We need the motor gear for a robot's forearm roll. It meshes with a 40-tooth spur wheel, module 1, 20° pressure angle, at 32.5 mm centres, in grease.

Heights are from the motor's mounting face. The motor's pilot stands 2 mm high. Its shaft is 8 mm thick with a flat 3.5 mm from the axis, and ends at 12 mm. The wheel's teeth lie from 10 to 17 mm. The gear turns in a pocket that is 30 mm wide up to 5 mm, 32 mm wide above that, and closed at 24 mm. The motor gives 0.35 N m steadily and 1.05 N m at peak, both ways, at up to 6,000 rpm. The arm stops and reverses all day, so the gear mustn't work loose. One per arm makes 1,500 a year.

Centres of 32.5 mm at module 1 leave 65 - 40 = 25 teeth, 27 mm over the tips, which clears the 32 mm pocket. The teeth are 8 mm wide, from 10 to 18 mm, so they cover the wheel's 7 mm.

The shaft reaches only 2 mm into the toothed part. The grip must therefore come from a hub below it: 16 mm across, 7.5 mm long, starting 0.5 mm above the motor's pilot. A D-shaped bore takes the reversing torque, and an M3 set screw on the flat, with a nylon patch that keeps it from backing out, holds the gear in place.

At peak the tooth force is 1.05 / 0.0125 = 84 N, about 35 MPa at the root, so strength is ample and wear decides. I hob it from heat-treated 42CrMo4 bar; with no hardening afterwards, the teeth keep their shape. The tooth gaps are cut 0.05 mm wider than half the pitch, for running play.

The part in CadQuery (millimetres):

```python
"""Roll pinion. z = 0 is the lower face of the teeth, 10 mm above the motor's mounting face; the shaft points up."""

import math
import cadquery as cq


def polar(r, degrees):
    return (r * math.cos(math.radians(degrees)), r * math.sin(math.radians(degrees)))


LEAD_IN = 0.4
GEAR_MODULE = 1
PINION_TEETH = 25
BACKLASH = 0.05
GEAR_WIDTH = 8
GEAR_BORE = 8
HUB_D = 16
HUB_LENGTH = 7.5
SCREW_D = 3
SCREW_DEPTH = 5
SCREW_Z = -4


def flat_at(d):
    return d / 2 - 0.5


def gear_blank(shaft):
    """Bored to the shaft's flat; the broach opens the rest of the D."""
    r, low, high = flat_at(shaft), -HUB_LENGTH, GEAR_WIDTH
    hub, tip = HUB_D / 2, GEAR_MODULE * (PINION_TEETH + 2) / 2
    outline = [
        (hub - LEAD_IN, low),
        (hub, low + LEAD_IN),
        (hub, 0),
        (tip - LEAD_IN, 0),
        (tip, LEAD_IN),
        (tip, high - LEAD_IN),
        (tip - LEAD_IN, high),
        (r + 1, high),
        (r, high - 1),
        (r, low + 1),
        (r + 1, low),
    ]
    return cq.Workplane("XZ").polyline(outline).close().revolve(360, (0, 0, 0), (0, 1, 0))


def tooth_gap(teeth, module, backlash):
    """The gap between two involute teeth of 20 degrees, about +x."""
    pitch = module * teeth / 2
    base, root = pitch * math.cos(math.radians(20)), pitch - 1.25 * module

    def flank(r, side):
        roll = [math.tan(a) - a for a in (math.acos(min(base / r, 1)), math.radians(20))]
        return polar(r, side * math.degrees(math.pi / (2 * teeth) + backlash / (2 * pitch) + roll[0] - roll[1]))

    radii = [root + module * k / 2 for k in range(6)]
    upper = [flank(r, 1) for r in radii]
    lower = [flank(r, -1) for r in reversed(radii)]
    return (
        cq.Workplane("XY")
        .spline(upper)
        .lineTo(*lower[0])
        .spline(lower[1:], includeCurrent=True)
        .close()
    )


def keyed(d, z0, z1):
    """A shaft end with a flat. Hubs have the same bore."""
    x = flat_at(d)
    y = math.sqrt((d / 2) ** 2 - x**2)
    return (
        cq.Workplane("XY", origin=(0, 0, z0))
        .moveTo(x, y)
        .threePointArc((-d / 2, 0), (x, -y))
        .close()
        .extrude(z1 - z0)
    )


gear = gear_blank(GEAR_BORE)

gap = tooth_gap(PINION_TEETH, GEAR_MODULE, BACKLASH).extrude(GEAR_WIDTH)
for k in range(PINION_TEETH):
    gear = gear.cut(gap.rotate((0, 0, 0), (0, 0, 1), (180 + 360 * k) / PINION_TEETH))

gear = gear.cut(keyed(GEAR_BORE, -20, 20))

screw = (
    cq.Workplane("YZ", origin=(HUB_D / 2, 0, SCREW_Z))
    .circle(SCREW_D / 2)
    .extrude(-SCREW_DEPTH)
)
result = gear.cut(screw)
```
